Design the turning plate that carries the column of a desk-top arm. The arm points to +y; the datum is the turning axis.

Below you is a fixed, waxed disc 37 mm across. Two curved windows in it, from 8 to 16.3 mm from the axis, take what reaches below you: a 5 mm wide tab under each column foot, 3 mm long, which stops the swing, and the tips of the cross plate's screws. An M3 screw with a 7 mm washer is the axle. Two column plates stand on you, each 2.5 mm thick with a foot 20 mm long in y, centred at x = ±9.75. They must come out again for repairs. A cross plate lies over their feet and is held down by two 2.3 mm tapping screws at x = ±14.5, y = 0.

A small hydraulic cylinder swings you by a 3 mm tapping screw at x = -29, y = 0. It pushes with up to 10.3 N and pulls with up to 6 N, level and 6.5 mm above your top face. A plywood ring, 9 mm across and 2.5 mm thick, lies on you under the cylinder's end, and the screw bites in both.

With the arm stretched out, the column tries to topple forward with 87 N·mm. We build 20,000 a year.

The loads are small and every opening lies in one plane, so this is a single laser-cut plate of 2.5 mm plywood.

A 50 mm circle covers the sliding disc with 6.5 mm to spare all round. The crank is part of the same piece: a 9 mm wide ear with a rounded end, its pilot hole 29 mm from the axis. The 2.3 mm pilot leaves 3.35 mm of wood on each side for the 3 mm screw. The ring on the ear doubles the length of the screw's thread, which it needs because the cylinder pushes well above the plate.

Two mortises take the column's feet. They are 2.7 mm wide, because the sheet's thickness varies. They are 19.9 mm long, 0.1 mm less than a foot, so the feet press in dry and can be drawn out. The cross plate's screws do the holding down, in 1.8 mm pilots. About 2.5 mm of wood remains between each pilot and the nearest mortise.

The axle hole is 3.2 mm, a plain running fit on the M3 screw.

The model, in FreeCAD:

```python
"""Turntable."""

import FreeCAD as App
import Part
from FreeCAD import Vector

PLY = 2.5           # model makers' basswood plywood
PLAY = 0.2          # the mortises are this much wider than the sheet's nominal thickness
SLOT = PLY + PLAY   # the mortises take the thickest sheet
TIGHT = 0.1         # a pressed tenon is this much longer than its mortise
PIVOT_D = 3.2       # turns on a 3 mm screw
LARGE_PILOT, SMALL_PILOT = 2.3, 1.8     # for the 3 mm and the 2.3 mm tapping screws
TABLE_D, EAR_AT, EAR_W = 50, 29, 9
INNER = 17          # between the column plates
PLATE_X = (INNER + PLY) / 2
COLUMN_FOOT = 20
LOCK_L = 29


def holes(d, *places):
    return [Part.makeCylinder(d / 2, PLY + 2, Vector(x, y, -1)) for x, y in places]


def slots(length, width, *places):
    return [Part.makeBox(length, width, PLY + 2, Vector(x - length / 2, y - width / 2, -1))
            for x, y in places]


LOCK_SCREWS = [(-LOCK_L / 2, 0), (LOCK_L / 2, 0)]
PLATES_X = [-PLATE_X, PLATE_X]

disc = Part.makeCylinder(TABLE_D / 2, PLY)

r = EAR_W / 2
end = Part.Arc(Vector(-EAR_AT, r, 0), Vector(-EAR_AT - r, 0, 0), Vector(-EAR_AT, -r, 0)).toShape()
sides = Part.makePolygon([
    Vector(-EAR_AT, -r, 0),
    Vector(-EAR_AT / 2, -r, 0),
    Vector(-EAR_AT / 2, r, 0),
    Vector(-EAR_AT, r, 0),
])
ear = Part.Face(Part.Wire([end] + sides.Edges)).extrude(Vector(0, 0, PLY))

table = disc.fuse(ear).removeSplitter()
table = table.cut(
    slots(SLOT, COLUMN_FOOT - TIGHT, *[(x, 0) for x in PLATES_X])
    + holes(PIVOT_D, (0, 0))
    + holes(SMALL_PILOT, *LOCK_SCREWS)
    + holes(LARGE_PILOT, (-EAR_AT, 0))
)

result = table
Part.show(result)
```
